Service staff have to reach the drives inside a tall column, so it needs a removable cover for its left side and the open part of its back. Coordinates are from the column's centre at floor level, x right and y back.

- In front, a fixed cover wraps round the left side. Its inner face is at x −74.5 and it ends at y −62.
- At the back, a fixed skin has its outer face at y 103.5 and ends at x −72. It has M4 threads behind it at x −28, at z 180, 415, 650, 885 and 1120.
- The bottom plate starts at z 40; the cap's underside is at z 1156.

Two motor drivers warm the air inside, which enters through the bottom plate and must leave near the top. There is no load beyond handling. The outside is wiped daily, not hosed. Quantity: 120 a year.

One row of screws is enough if the other edge hooks in. The door's front edge runs to y −85, so 23 mm of it is tucked inside the fixed cover. Take out five M4 screws, slide the door back 25 mm, and it comes away to the left.

It is a single L in 1.2 mm stainless 304, laser-cut and bent once, 1115 mm high. Its top edge ends at z 1155, 1 mm below the cap. A door that reached right up to the cap would have no room to spare, as the 4.5 mm holes let it drop only 0.25 mm: under a cap that sits 0.5 mm low, the screws would miss their threads. The short leg laps over the back skin as far as x −20, so the screws at x −28 pull it flat against that skin.

Warm air leaves through seven slots of 100 × 5 mm between z 1040 and 1112, about 3,500 mm² in all. They are cut in the same laser run. Edges are broken by 0.3 mm for the hands that lift it.

The part in CadQuery (millimetres):

```python
"""Column door."""

import cadquery as cq

CLEAR = {3: 3.4, 4: 4.5, 5: 5.5, 6: 6.6, 8: 9, 10: 11}
BREAK = 0.3

SHELL_T = 1.5
COVER_T = 1.2
COL_HALF, COL_DEEP, COL_BOTTOM, COL_TOP, COL_END_T = 76, 105, 40, 1158, 2
SPINE_BACK = COL_DEEP - SHELL_T
DOOR_SCREWS = [(-28, 180 + 235 * k) for k in range(5)]

COL_SKIN_TOP = COL_TOP - COL_END_T
CAP_GAP = 1  # room for a cap that sits low
BEND_IN = COVER_T
BEND_OUT = BEND_IN + COVER_T

x, y = SHELL_T - COL_HALF, SPINE_BACK + COVER_T

door = (
    cq.Workplane("XY", origin=(0, 0, COL_BOTTOM))
    .moveTo(-20, y)
    .lineTo(x + BEND_OUT, y)
    .tangentArcPoint((-BEND_OUT, -BEND_OUT))
    .lineTo(x, 20 - COL_DEEP)
    .lineTo(x + COVER_T, 20 - COL_DEEP)
    .lineTo(x + COVER_T, y - BEND_OUT)
    .tangentArcPoint((BEND_IN, BEND_IN))
    .lineTo(-20, y - COVER_T)
    .close()
    .extrude(COL_SKIN_TOP - CAP_GAP - COL_BOTTOM)
)

# air outlet
outlet = (
    cq.Workplane("YZ", origin=(x, 0, 0))
    .pushPoints([(20, 1040 + 12 * k) for k in range(7)])
    .slot2D(100, 5)
    .extrude(2, both=True)
)
door = door.cut(outlet)

# Chamfers the cut edges on both sides of the sheet, as the deburring brush leaves them;
# the short edges across the thickness and the bend lines stay as they are
door = (
    door.edges("(not |Z) or >X or <Y")
    .filter(lambda e: e.Length() > 1.25 * COVER_T)
    .chamfer(BREAK)
)

screws = (
    cq.Workplane("XZ", origin=(0, y, 0))
    .pushPoints(DOOR_SCREWS)
    .circle(CLEAR[4] / 2)
    .extrude(2, both=True)
)

result = door.cut(screws)
```
